Design the upright shaft of a rotary mower, driven by a motor whose rotor has no bearings of its own. Positions are in mm down from the motor's mounting face.

- Rotor: bore 25, from −85 to −2; key 8 × 7 × 56 centred at −50. An M10 screw from above pulls its inner floor onto the shaft's end.
- Motor housing's opening round the shaft: Ø40.
- Two 6306 bearings, bore 30, at 3 to 22 and 80 to 99; a 30.2 bore sleeve between.
- Blade hub: bore 30, from 99 to 126; key 8 × 7 × 22 centred at 112.5; M10 end bolt from below.
- The shaft is put in from above and hangs on the upper bearing.
- 1,800 rpm; 11.5 N m, peak 30.
- Worst case: a folded blade pulls 8.3 kN sideways at 139.5.
- 60 a year.

Bending from a folded blade sets the size, not torque. At the lower bearing's middle it is 8.3 kN × 50 mm = 415 N m; on 30 mm diameter that is 157 MPa. C45 yields at about 305, and the pull turns with the shaft, so the stress doesn't alternate.

The shaft is turned, keyseated and ground on its journals. A 37 mm collar, 4.5 thick, ends at 3. The shaft hangs by it, and the lower bolt draws the whole stack up against it, so no circlip is needed. It clears the motor's opening by 1.5 mm.

Journals are 30.01 mm. Between them the shaft drops to 29.8, so the upper bearing and sleeve slide over most of the length and less needs grinding. The hub seat is 29.96 for a sliding fit and ends at 125.5, half a millimetre inside the hub, so the bolt clamps the hub.

The top is 24.96 mm for the rotor. Both ends are tapped M10, 24 deep.

The part in FreeCAD (millimetres):

```python
"""Spindle."""

import FreeCAD as App
import Part
from FreeCAD import Vector

UP = Vector(0, 0, 1)
B6306 = (30, 72, 19, 44.6)
JOURNAL_FIT = 0.01
CART_PILOT = 3
AXLE_D = 25
AXLE_SLIP = 24.96
AXLE_START = -85
AXLE_TAP = (10, 24)
KEY_W = 8
KEY_H = 7
KEY_DEPTH = 4
DRIVE_KEY = (-50, 56, AXLE_D)
SPINDLE_SPACER_L = 58
SPINDLE_RELIEF = 0.2
SPINDLE_SLIP = 29.96
SPINDLE_COLLAR = (37, 4.5)  # the spindle hangs by it on the upper bearing, and the end bolt draws hub, inner rings and spacer up against it
SPINDLE_BEARING_Z = (CART_PILOT, CART_PILOT + B6306[2] + SPINDLE_SPACER_L)
SPINDLE_SHOULDER = SPINDLE_BEARING_Z[1] + B6306[2]
BLADE_HUB_L = 27
BLADE_HUB_SEAT = SPINDLE_SHOULDER + BLADE_HUB_L
BLADE_KEY = (SPINDLE_SHOULDER + BLADE_HUB_L / 2, 22, B6306[0])


def chamfered(profile):
    """A turned profile of (r, z) or (r, z, chamfer), with its chamfers cut."""
    out = []
    for before, here, after in zip([profile[-1], *profile], profile, [*profile[1:], profile[0]]):
        corner = Vector(here[0], 0, here[1])
        if len(here) > 2:
            out += [corner + (Vector(n[0], 0, n[1]) - corner).normalize() * here[2] for n in (before, after)]
        else:
            out.append(corner)
    return out


def half(profile):
    """The face that is revolved about z."""
    points = chamfered(profile)
    return Part.Face(Part.makePolygon(points + points[:1]))


def holes(shape, d, points, way=UP, length=20):
    """Cuts a hole along way, to both sides of each point."""
    for p in points:
        shape = shape.cut(Part.makeCylinder(d / 2, length, p - way * (length / 2), way))
    return shape


def groove(shaft, d, start, end):
    """Cuts a shaft down to d."""
    ring = half([(d / 2, start), (d, start), (d, end), (d / 2, end)])
    return shaft.cut(ring.revolve(Vector(0, 0, 0), UP, 360))


def slot(x, middle, length):
    """The outline of a keyseat along z, on the plane at x."""
    r = KEY_W / 2
    low, high = middle - length / 2 + r, middle + length / 2 - r
    a, b = Vector(x, -r, low), Vector(x, -r, high)
    c, d = Vector(x, r, high), Vector(x, r, low)
    return Part.Face(Part.Wire([
        Part.LineSegment(a, b).toShape(),
        Part.Arc(b, Vector(x, 0, high + r), c).toShape(),
        Part.LineSegment(c, d).toShape(),
        Part.Arc(d, Vector(x, 0, low - r), a).toShape(),
    ]))


def shaft_ends(shaft, hub_key, end):
    """Cuts a shaft's two keyseats and the tapped holes in its ends."""
    for middle, length, d in (hub_key, DRIVE_KEY):
        seat = slot(d / 2 - KEY_DEPTH, middle, length)
        shaft = shaft.cut(seat.extrude(Vector(KEY_H, 0, 0)))
    return holes(shaft, AXLE_TAP[0], [Vector(0, 0, AXLE_START), Vector(0, 0, end)], length=2 * AXLE_TAP[1])


SPINDLE_D, SPINDLE_END, SPINDLE_COLLAR_Z = B6306[0] + JOURNAL_FIT, BLADE_HUB_SEAT - 0.5, CART_PILOT - SPINDLE_COLLAR[1]
RELIEF_Z = (SPINDLE_BEARING_Z[0] + B6306[2] + 3, SPINDLE_BEARING_Z[1] - 3)
SPINDLE = [(0, AXLE_START), (AXLE_SLIP / 2, AXLE_START, 1), (AXLE_SLIP / 2, SPINDLE_COLLAR_Z), (SPINDLE_COLLAR[0] / 2, SPINDLE_COLLAR_Z, 0.5), (SPINDLE_COLLAR[0] / 2, CART_PILOT), (SPINDLE_D / 2, CART_PILOT),
           (SPINDLE_D / 2, SPINDLE_SHOULDER - 2), (SPINDLE_SLIP / 2, SPINDLE_SHOULDER - 1), (SPINDLE_SLIP / 2, SPINDLE_END, 1), (0, SPINDLE_END)]

spindle = half(SPINDLE).revolve(Vector(0, 0, 0), UP, 360)
spindle = groove(spindle, B6306[0] - SPINDLE_RELIEF, *RELIEF_Z)
spindle = shaft_ends(spindle, BLADE_KEY, SPINDLE_END)

result = spindle.removeSplitter()
Part.show(result)
```
